Two servos make up each ankle of a fighting robot, one above the other with their tails facing. A spacer has to hold them in line and let their leads through.

Datum: the upper shaft, which lies along x; z up, in mm.
- The upper tail ends at z -32. The lower shaft lies along y at z -77, and its tail ends at z -45. Cases are 32 wide and 32.5 along the shaft.
- Plugs 8.4 wide sit 6 off the middle and stand 3.5 out of the tails, two above and one below. Their flat leads, 4.2 wide, cross over: the two from above leave along x, just over the lower tail, and the one from below leaves along y, just under the upper tail.
- Four plates tie the tails to the spacer, level with the servos' front and back faces. Each brings a 2.9 tapping screw 35.5 from its own shaft, and two 2.5 pins 36 from it, ±12.5 off the middle.
- Each servo stalls at 4.0 N m.
- Needed: four a year.

The neighbours leave a gap 13 mm high, and the block fills it: a ring 32.5 mm square, level with the servo faces, so that all four plates lie flat. Its 21 mm opening takes the plugs of both tails.

The leads have to get out sideways. Threading plugs through holes would be tedious, so there are open grooves, 5.5 mm wide and 3.8 mm deep, two across the top and two across the bottom. Leads are laid in before the tails close them. The price is that the ankle must be parted to change one.

Torque goes through the pins: 4.0 N m / (2 plates x 25 mm) = 80 N each. Their holes lie in the solid corners. Those from adjoining faces are 5 mm apart in height, so they don't meet.

It is a PETG print, made upright with thick walls round the screws; the pin holes are drilled to 2.55 mm.

CAD program (build123d, mm):

```python
"""Ankle block. Between the tails of the two ankle servos; their leads are laid in its open grooves before the tails close them"""

from build123d import *

ANKLE = 77  # ankle pitch to ankle roll
SERVO_TAIL = 32
SERVO_H = 32.5
DOWEL_L = 8
DOWEL_HOLE = 2.55
TAP_PILOT = 2.3
PLATE_SCREW = 35.5
PLATE_DOWELS, PLATE_DOWEL_IN = [(-12.5, -36), (12.5, -36)], 2.3  # pins, about each servo's shaft, and how far they stand out into the plates
BLOCK_H, BLOCK_WAY = ANKLE - 2 * SERVO_TAIL, 21  # the opening takes the servos' plugs


def bore(plane, spots, diameter, depth, lead_in=0.0):
    """Holes into the part being built, from a plane whose normal points out of it."""
    with Locations(plane), Locations(*spots):
        Cylinder(diameter / 2, depth, align=(Align.CENTER, Align.CENTER, Align.MAX), mode=Mode.SUBTRACT)
        if lead_in:
            Cone(diameter / 2, diameter / 2 + lead_in, lead_in, align=(Align.CENTER, Align.CENTER, Align.MAX), mode=Mode.SUBTRACT)


def block(x, y, z, mode=Mode.ADD):
    """A box between limits, in the part being built."""
    with Locations((sum(x) / 2, sum(y) / 2, sum(z) / 2)):
        Box(abs(x[1] - x[0]), abs(y[1] - y[0]), abs(z[1] - z[0]), mode=mode)


def facing(origin, z_dir, x_dir=None):
    return Plane(origin=origin, z_dir=z_dir, x_dir=x_dir)


def block_faces():
    """The four faces that the ankle plates lie on, each about its servo's shaft."""
    half = SERVO_H / 2
    return [face for s in (1, -1) for face in (facing((s * half, 0, 0), (s, 0, 0), (0, s, 0)), facing((0, s * half, -ANKLE), (0, s, 0), (s, 0, 0)))]


top, bottom, half = -SERVO_TAIL, -SERVO_TAIL - BLOCK_H, SERVO_H / 2
with BuildPart() as ankle:
    with BuildSketch(Plane.XY.offset(top)):
        RectangleRounded(SERVO_H, SERVO_H, 1.5)
        RectangleRounded(BLOCK_WAY, BLOCK_WAY, 1, mode=Mode.SUBTRACT)
    extrude(amount=-BLOCK_H)
    for s in (1, -1):
        groove = (s * 3.5, s * 9)
        block(groove, (-half, half), (top - 3.8, top), Mode.SUBTRACT)
        block((-half, half), groove, (bottom, bottom + 3.8), Mode.SUBTRACT)
    for face in block_faces():
        bore(face, [(0, -PLATE_SCREW)], TAP_PILOT, 8)
        bore(face, PLATE_DOWELS, DOWEL_HOLE, DOWEL_L - PLATE_DOWEL_IN, 0.3)

result = ankle.part
```
